We need 80,000 posts a year, four for each aircraft, to hold a battery deck above the plate that clamps the arms.

The faces of deck and plate are 20 mm apart. An M3 bolt comes up through the plate and reaches 6 mm into the post. An M3 screw comes down through the deck and also reaches 6 mm in. Both are secured with thread lock and will be undone for repairs.

In the hardest climb the deck pushes down with 75 N; assume that these four posts take it all. With the aircraft held on its side, battery and payload pull the deck sideways with 28 N.

A capacitor lies 3.75 mm from the post's axis. Cables are tied to some of the posts, so nothing on the outside may cut them. Every gram counts. The aircraft flies outdoors in dry weather.

The thread, not the load, sets the diameter. A 5 mm round post leaves 1 mm of wall round an M3 thread and stays 1.25 mm clear of the capacitor. At the threaded ends the section is 12.6 mm², so 75 / 4 = 19 N gives 1.5 MPa.

Sideways, each post takes 7 N. Held at both ends, it bends with 7 × 10 = 70 N mm, which is under 7 MPa in the threaded section.

I turn it from 6061-T6 bar, which is light and cuts well, and anodise it. A 2.5 mm tapping drill goes right through, which saves a little mass. Each end is threaded for 7 mm, 1 mm more than its screw reaches, so neither screw can bottom before it clamps. The outside is plain and round, with 0.3 mm chamfers at the ends, so a tied cable meets no corner.

The model, in CadQuery:

```python
"""Short standoff."""

import cadquery as cq

SHORT_POST, POST_D, POST_THREAD = 20, 5, 7
length = SHORT_POST

result = (
    cq.Workplane("XY")
    .circle(POST_D / 2)
    .extrude(length)
    .edges("%CIRCLE")
    .chamfer(0.3)
    .cut(cq.Workplane("XY").circle(1.25).extrude(length))  # tapping drill, right through
    .cut(cq.Workplane("XY").circle(1.5).extrude(POST_THREAD))
    .cut(cq.Workplane("XY", origin=(0, 0, length)).circle(1.5).extrude(-POST_THREAD))
)
```
